A mobile robot charges through two copper pads in its underside. This part surrounds them, so that nothing metallic on the floor can bridge pad and chassis.

- Pads: 60 x 30 x 6 mm, centres 44 mm apart across the robot, 48 V and 30 A. Their upper faces lie against a carrier 8 mm above the chassis floor.
- Chassis floor: steel, 4 mm thick, with a window of 72 x 88 mm centred on the pads (88 across the robot). M4 threads lie 53 mm either side of the centre.
- Side walls stand 67 mm either side of the centre.
- The carrier rests on this part and is held by the same screws.
- Dust, damp, and warmth from the pads.
- The charger's contacts push on the pads, not on this part.

Make 300 a year.

It must insulate, stay flat and keep its size in damp air. Acetal does all three, and 8 mm of it fills the space between chassis floor and carrier exactly.

Each pad gets an opening of 61 x 31 mm, so 0.5 mm of play a side. The pads are 6 mm thick, so their faces end up 2 mm above the chassis floor's upper side and 6 mm above the robot's underside, where scrap lying flat across the window can't touch them. A 13 mm bar remains between the openings.

Seen from below, 5.5 mm of acetal one way and 6.5 mm the other part each opening from the window's steel edge. But a frame that ends on top of the chassis floor leaves that 4 mm high edge uncovered: a 15 mm strip of scrap that leans from pad to edge bridges them. So a collar underneath, 4 mm high and 71 x 87 mm outside with 6 mm corners, lines the window down to the robot's underside, with 0.5 mm of play a side and both openings running on through it. A straight strip that leans from a pad over the collar's rim now slopes down and away from the steel. A hooked piece could still reach round the rim, which no frame about open pads can rule out. The outside is 90 x 124 mm, which leaves 5 mm to each wall for dropping it in. Two 4.5 mm holes take the shared screws. Without the collar, all of it would be one flat outline that could be laser-cut; with the collar it is milled from 12 mm plate, still without a mould, which suits 300 a year. A cutter leaves round corners, which the square pads would foul, so each corner of the openings first gets a 4 mm hole, drilled right through and centred on the corner, and the cutter is 4 mm at most. That leaves at least 3 mm of collar beside the holes, and 9 mm of the bar between them.

The part in OpenSCAD (millimetres):

```openscad
// Pad frame. It shrouds the pads, which lie 6 above the chassis floor's underside, and its collar lines the floor's window.

$fn = 96;

CLEAR_M4 = 4.5;  // ISO 273 medium
PAD_Y = 22;
PAD = [60, 30, 6];
PAD_BLOCK = [90, 124, 8];
PAD_BLOCK_SCREW = 53;
PLATE = 4;  // chassis floor
PAD_WINDOW = [72, 88];
PAD_CORNER_HOLE = 4;  // the cutter for the openings is no thicker
eps = 0.01;

module rounded(width, height, radius) {
    offset(r = radius)
        square([width - 2 * radius, height - 2 * radius], center = true);
}

module pad_plate() {
    linear_extrude(PAD_BLOCK[2])
        difference() {
            rounded(PAD_BLOCK[0], PAD_BLOCK[1], 6);
            for (y = [-PAD_BLOCK_SCREW, PAD_BLOCK_SCREW])
                translate([0, y])
                    circle(d = CLEAR_M4);
        }
}

module pad_opening() {
    square([PAD[0] + 1, PAD[1] + 1], center = true);
    // room for the pads' square corners
    for (i = [-1, 1], k = [-1, 1])
        translate([i * (PAD[0] + 1) / 2, k * (PAD[1] + 1) / 2])
            circle(d = PAD_CORNER_HOLE);
}

difference() {
    union() {
        pad_plate();
        // the collar covers the window's steel edge
        translate([0, 0, -PLATE])
            linear_extrude(PLATE + eps)
                rounded(PAD_WINDOW[0] - 1, PAD_WINDOW[1] - 1, 6);
    }
    for (y = [-PAD_Y, PAD_Y])
        translate([0, y, -PLATE - eps])
            linear_extrude(PLATE + PAD_BLOCK[2] + 2 * eps)
                pad_opening();
}
```
